- Rear half of a finger's middle segment: the moving side of a hinge that a tendon curls and an elastic opens.
- Datum: middle of the front glue face, 12.2 x 13 mm; y forward, z to the back. Dowels of 1.75 mm at x ±3, z 0.
- Pin: 2.85 mm along x at y −10.5, z 0, fast in the fork behind.
- Fork: gap 7.4 mm, web 3.7 mm behind the pin, cheeks reaching 6 mm past it. Swing 0 to 90 degrees toward the palm, with a stop at each end.
- Tendon, 0.6 mm: comes off a drum where it runs at 8.9 mm radius, centred 30 mm behind the pin and 2 mm below it. It goes on to the next hinge, passing under that pin, which is at y 9.5, z 0.
- Elastic, 1 mm, about 2 N, arrives on the back side at z 3.
- Required: 1 N at a pad 38.5 mm ahead of the pin, from about 14 N in the tendon.
- Ten a year.

The tendon's arm about the pin settles this piece. A round boss of 6.6 mm surrounds the pin hole, and the line passes under it at 3.6 mm. The pad's 38.5 N mm, the elastic's 8 and some 6 of friction at the pin (coefficient 0.25) then ask about 14.5 N, half a newton more than the 14, so on a dry pin the straight finger misses its need. The pin must be oiled: a drop of silicone oil in the tongue's hole, once the pin's glue in the fork has set, brings the coefficient to about 0.15 and the friction to 3.4 N mm. The tendon then needs 13.9 N, which still leaves next to nothing in hand.

Ahead of the tongue the line rises over a lip of 2 mm radius, with its crown at z −0.6. As the hinge shuts, the lip swings down and the arm grows to 6.3 mm.

A slot 2 mm wide in the 6.8 mm tongue holds both cords, the tendon under the boss and the elastic over it, beneath a closed roof. The pin turns in a 3.05 mm hole, which leaves 1.8 mm of wall in the boss.

The tongue's square end is the straight stop, and a flat on its underside stops the curl. I print it in PLA, standing on its glue face so that no support clogs the slot, and drill the hole afterwards.

CAD program (CadQuery, mm):

```python
"""Middle tongue. Rear half of the middle segment."""

from math import cos, radians, sin, sqrt, tan
import cadquery as cq

FAR = 40  # reach of cuts that run right through
MIDDLE_Y, OUTER_Y = 44.5, 64.5  # the pins
TONGUE, TONGUE_REACH, CHEEK_REACH, TOP = 6.8, 3.7, 6, 6.9
SWING, BOSS = 90, 6.6
OUTER_TONGUE_REACH = 4.5
PLAY = 0.3  # round and beside each tongue
STOP_ARM = 2.5  # the stop faces begin this far from the pin's level
SLOT_WIDTH, SLOT_ROOF = 2, 4.6  # cord slot in each tongue
EDGE = 0.3  # chamfer of seams, mouths and forks
RUNNING_HOLE_D = 3.05
DOWEL_HOLE_D = 2
DOWEL_DEPTH = 2.8
CORD_ARM, CHANNEL_D, EYE_D = 3, 2, 1.2
TENDON_WAY_WIDTH = 1.6
LIP_LEVEL, LIP_FALL = -0.6, 24
LIP_RADIUS = 2
MIDDLE_SEAM = 55
MIDDLE_WAIST = (MIDDLE_SEAM, 12.2, 13, 4)
MIDDLE_REAR_SKIN = [(40, 12.8, 13.9, 4.3), (48, 12.6, 13.6, 4.2), MIDDLE_WAIST]
CROWN_CUT = 0.35  # the back is a flat that cuts so deep into the rounded section, and leaves a crease along each side
DOWEL_PITCH = 6


def skin(rows, seam, crown=CROWN_CUT):
    """The cross-sections of one piece."""
    sections = []
    for y, width, height, corner in rows:
        x, z = width / 2, height / 2
        crease = x - corner + sqrt(corner**2 - (corner - crown) ** 2)
        section = (
            cq.Workplane("XZ", origin=(0, y - seam, 0))
            .moveTo(-crease, z)
            .lineTo(crease, z)
            .radiusArc((x, z + crown - corner), corner)
            .lineTo(x, corner - z)
            .radiusArc((x - corner, -z), corner)
            .lineTo(corner - x, -z)
            .radiusArc((-x, corner - z), corner)
            .lineTo(-x, z + crown - corner)
            .radiusArc((-crease, z), corner)
            .close()
        )
        sections.append(section.val())
    return sections


def on_ear(radius, angle, along=0):
    """A point on the ear's round, turned toward the palm by angle and moved along the tangent there."""
    a = radians(angle)
    return radius * cos(a) - along * sin(a), -radius * sin(a) - along * cos(a)


def floor_level(y):
    """Of the tendon's way at y, beyond the lip."""
    return lip_z + LIP_RADIUS / cos(fall) - (y - lip_y) * tan(fall)


half = cq.Workplane(obj=cq.Solid.makeLoft(skin(MIDDLE_REAR_SKIN, MIDDLE_SEAM)))
half = half.faces(">Y").edges().chamfer(EDGE)

# The middle plane at the pin: x runs to the end of the ear and y to the back of the hand
pin_y = MIDDLE_Y - MIDDLE_SEAM
side_plane = cq.Plane(origin=(0, pin_y, 0), xDir=(0, -1, 0), normal=(-1, 0, 0))

# Square on the back, where it stops the straight digit; round below; then flat again, where it stops the curl
radius, top = TONGUE_REACH - PLAY, TOP - EDGE
root = on_ear(TONGUE_REACH, SWING, FAR / 2)
tongue = (
    cq.Workplane(side_plane)
    .moveTo(radius, 0)
    .radiusArc(on_ear(radius, SWING), radius)
    .lineTo(*on_ear(TONGUE_REACH, SWING, STOP_ARM))
    .lineTo(*root)
    .lineTo(root[0], top + TOP)
    .lineTo(TONGUE_REACH - TOP, top + TOP)
    .lineTo(TONGUE_REACH, top)
    .lineTo(TONGUE_REACH, STOP_ARM)
    .close()
    .extrude(TONGUE / 2, both=True)
)

# All that lies in front of the tongue's shoulders, with the palm-side bevel that lets the bodies fold
shoulder = CHEEK_REACH + PLAY
slope = tan(radians(90 - SWING / 2))
start = (-shoulder, -CHEEK_REACH * slope)
end = (start[0] - TOP, start[1] - TOP * slope)
surroundings = (
    cq.Workplane(side_plane)
    .polyline([(-shoulder, FAR), start, end, (FAR, end[1]), (FAR, FAR)])
    .close()
    .extrude(FAR, both=True)
)
half = half.cut(surroundings.cut(tongue))

# The cords' room in the tongue: under its roof and round the boss
slot = (
    cq.Workplane(side_plane)
    .moveTo(FAR / 2 - shoulder, SLOT_ROOF - FAR / 2)
    .rect(FAR, FAR)
    .moveTo(0, 0)
    .circle(BOSS / 2)
    .extrude(SLOT_WIDTH / 2, both=True)
)
half = half.cut(slot)

for side in (-1, 1):
    cheek = cq.Plane(origin=(side * TONGUE / 2, pin_y, 0), xDir=(0, -1, 0), normal=(side, 0, 0))
    half = half.copyWorkplane(cq.Workplane(cheek)).cskHole(
        RUNNING_HOLE_D, RUNNING_HOLE_D + 2 * EDGE, 90, TONGUE / 2
    )

# The elastic's way from the glue face
channel = (
    cq.Workplane("XZ")
    .center(0, CORD_ARM)
    .circle(CHANNEL_D / 2)
    .extrude(MIDDLE_SEAM - MIDDLE_Y - shoulder)
)
half = half.cut(channel)

# The tendon's way from the tongue's shoulder, over the lip and down to the end of the segment
mouth = MIDDLE_Y + shoulder
lip_y, lip_z = mouth + LIP_RADIUS, LIP_LEVEL - LIP_RADIUS
fall = radians(LIP_FALL)
rear, front = mouth - EDGE, OUTER_Y - OUTER_TONGUE_REACH + 1
room = EYE_D / cos(fall)
lip_room = (
    cq.Workplane("YZ", origin=(0, -MIDDLE_SEAM, 0))
    .moveTo(mouth, lip_z)
    .radiusArc((lip_y + LIP_RADIUS * sin(fall), lip_z + LIP_RADIUS * cos(fall)), LIP_RADIUS)
    .lineTo(front, floor_level(front))
    .lineTo(front, floor_level(front) + room)
    .lineTo(lip_y, floor_level(lip_y) + room)
    .lineTo(rear, floor_level(lip_y) + room)
    .lineTo(rear, lip_z)
    .close()
    .extrude(TENDON_WAY_WIDTH / 2, both=True)
)
headroom = (
    cq.Workplane("YZ", origin=(0, -MIDDLE_SEAM, 0))
    .polyline([
        (lip_y, LIP_LEVEL + EYE_D / 2),
        (front, floor_level(front) + EYE_D / 2),
        (front, -EYE_D),
        (lip_y, LIP_LEVEL + EYE_D),
    ])
    .close()
    .extrude(TENDON_WAY_WIDTH / 2, both=True)
)
half = half.cut(lip_room).cut(headroom)

# Dowel holes in the glue face
half = (
    half.copyWorkplane(cq.Workplane("ZX"))
    .pushPoints([(0, -DOWEL_PITCH / 2), (0, DOWEL_PITCH / 2)])
    .cskHole(DOWEL_HOLE_D, DOWEL_HOLE_D + 2 * EDGE, 90, DOWEL_DEPTH)
)

result = half
```
